The foremost part of a driverless robot takes knocks that would otherwise hit a laser scanner and two brake levers.

Origin on the wheel axle, at the robot's middle; y forward, z up.
- Carried by two upright plates, outer faces at x ±155, with M8 threads at y ±36, z 99.
- Bearing flanges of 42 mm radius stand on those faces around the axle.
- Tyres: 100 mm radius, inner sides at x ±200.
- Scanner: body reaches y 95; it turns about y 55, and its beam at z 26 needs 140° of free view.
- Brake levers at x ±32, z 0 reach y 91, and are worked by hand from the front.
- The shell starts at z 115; the floor is at z -100.
- Load: the drives' full push, 400 N, on any point.
- 20 a year.

The front face stands at y 105: 5 mm ahead of the tyres, with 7 mm between its back and the scanner's body. One window serves beam and hand. At the outer face the view needs 50 × tan 70° = 137 mm each side, so it is 280 wide, and it runs from z -14 to 40 to take in the levers.

What remains below the window is a rail only 30 mm high. A 35 mm lip folded back along it does the work: with 400 N in the middle of 280 mm, the angle section would bend at 28,000 / 918 = 30 MPa if it gave straight back only. An angle gives up or down as well, which brings the lip's rear edge to about 40 MPa. That is little for S235, which dents rather than cracks in a harder knock.

It is one 3 mm blank, lips folded first and then the legs. The legs clear the bearing flanges by 4 mm in front, but by only about 0.5 at their sloping edge. They have 10 mm holes for the M8 screws, to take up folding error, so that gap has to be checked as the screws are tightened. Edges are brushed round before folding, then the piece is powder-coated.

The model, in build123d:

```python
"""Front bumper. It stands ahead of scanner, levers and tyres, touches none of them, and takes a knock to the cheeks. The beam leaves by its window; its origin lies on the axle."""

import math
from build123d import *

X, Y, Z = Vector(1, 0, 0), Vector(0, 1, 0), Vector(0, 0, 1)
SIDES = (-1, 1)
CUT = Mode.SUBTRACT
CLEARANCE = {3: 3.4, 4: 4.5, 5: 5.5, 6: 6.6, 8: 9}
SHEET, SHEET_R = 2, 2
EDGE_ROUND = 0.5
CHEEK_X = 143
CHEEK_T = 12
CHEEK_HALF = 50
BUMPER_T, BUMPER_OUT, BUMPER_Z, BUMPER_LIP = 3, 105, (-44, 112), 35  # ahead of and above the axle
BUMPER_WINDOW_HALF, BUMPER_WINDOW_Z, BUMPER_SCREWS = 140, (-14, 40), [(y, 99) for y in (-36, 36)]
HOUSING_FLANGE_D = 84


def frame(origin, z=Z, x=None):
    """A plane through origin that looks along z."""
    z = Vector(z)
    return Plane(Vector(origin), x_dir=x if x is not None else (Y if abs(z.X) > 0.9 else X), z_dir=z)


def at(origin, z=Z, x=None):
    return frame(origin, z, x).location


def rods(points, way, diameter, length, mode=Mode.ADD):
    """Round bosses that start at points and run along way."""
    with Locations(*(at(point, way) for point in points)):
        Cylinder(diameter / 2, length, align=(Align.CENTER, Align.CENTER, Align.MIN), mode=mode)


def holes(points, way, diameter, depth):
    rods(points, way, diameter, depth, CUT)


def slab(plane, length, width, radius, thickness, mode=Mode.ADD):
    """Extrudes a rectangle with round corners."""
    with BuildSketch(plane, mode=Mode.PRIVATE) as outline:
        RectangleRounded(length, width, radius)
    extrude(outline.sketch, thickness, dir=plane.z_dir, mode=mode)


def prism(plane, corners, thickness, mode=Mode.ADD):
    with BuildSketch(plane, mode=Mode.PRIVATE) as outline:
        Polygon(*corners, align=None)
    extrude(outline.sketch, thickness, dir=plane.z_dir, mode=mode)


def folded(plane, line, length, t=SHEET, r=SHEET_R):
    """A folded sheet whose middle follows line on plane, with inside bend radius r, extruded over length."""
    points = [Vector(p) for p in line]
    ways = [(b - a).normalized() for a, b in zip(points, points[1:])]
    with BuildSketch(plane, mode=Mode.PRIVATE) as section:
        with BuildLine():
            for side in SIDES:
                here = points[0] + Z.cross(ways[0]) * side * t / 2
                for corner, a, b in zip(points[1:], ways, ways[1:]):
                    setback = (r + t / 2) * math.tan(math.radians(a.get_angle(b)) / 2)
                    start, end = corner - a * setback + Z.cross(a) * side * t / 2, corner + b * setback + Z.cross(b) * side * t / 2
                    Line(here, start)
                    TangentArc(start, end, tangent=a)
                    here = end
                Line(here, points[-1] + Z.cross(ways[-1]) * side * t / 2)
            for end, way in ((points[0], ways[0]), (points[-1], ways[-1])):
                Line(end - Z.cross(way) * t / 2, end + Z.cross(way) * t / 2)
        make_face()
    extrude(section.sketch, length, dir=plane.z_dir)


def cut_edges(sheet):
    """Where the two skins of a sheet end, but for its round holes."""
    faces, meeting, found = sheet.faces().sort_by(SortBy.AREA), {}, []
    for face in faces:
        for edge in face.edges():
            meeting.setdefault(edge, []).append(face)
    for _ in SIDES:
        skin = [faces.pop()]
        for face in skin:
            for edge in face.edges():
                beyond = next(other for other in meeting[edge] if other != face)
                if beyond.normal_at(edge @ 0.5).dot(face.normal_at(edge @ 0.5)) < 0.99:
                    found.append(edge)
                elif beyond in faces:
                    faces.remove(beyond)
                    skin.append(beyond)
    return [edge for edge in found if not edge.is_closed]


def break_edges(sheet, feature, size):
    """A chamfer or a fillet all round both skins; with no size the sheet stays as the laser leaves it."""
    if size:
        feature(cut_edges(sheet), size)


edge = EDGE_ROUND

t, (low, top), inner = BUMPER_T, BUMPER_Z, CHEEK_X + CHEEK_T
face, relief = BUMPER_OUT - t / 2, 3 * t
half, lip, neck, ear = inner + t - relief, BUMPER_OUT - BUMPER_LIP, HOUSING_FLANGE_D / 2 + 4, 2 * BUMPER_SCREWS[0][1] - top
leg = [(lip, low + relief), (lip, top - relief), (lip - relief, top), (-CHEEK_HALF, top), (-CHEEK_HALF, ear), (neck, BUMPER_WINDOW_Z[1] / 2), (neck, low + relief)]
with BuildPart() as bumper:
    folded(Plane.YZ.offset(-half), [(lip, top - t / 2), (face, top - t / 2), (face, low + t / 2), (lip, low + t / 2)], 2 * half, t, t)
    for side in SIDES:
        x = side * (inner + t / 2)
        folded(Plane.XY.offset(low + relief), [(side * half, face), (x, face), (x, lip)], top - low - 2 * relief, t, t)
        prism(Plane.YZ.offset(x - t / 2), leg, t)
        holes([(side * inner, y, z) for y, z in BUMPER_SCREWS], X * side, CLEARANCE[8] + 1, t)
    slab(frame((0, BUMPER_OUT, sum(BUMPER_WINDOW_Z) / 2), -Y), 2 * BUMPER_WINDOW_HALF, BUMPER_WINDOW_Z[1] - BUMPER_WINDOW_Z[0], 2 * t, t, CUT)
    fillet(bumper.edges().filter_by(Axis.X).filter_by(lambda e: round(e.center().Y) in (-CHEEK_HALF, neck)), 2 * t)
    break_edges(bumper, fillet, edge)

result = bumper.part
```
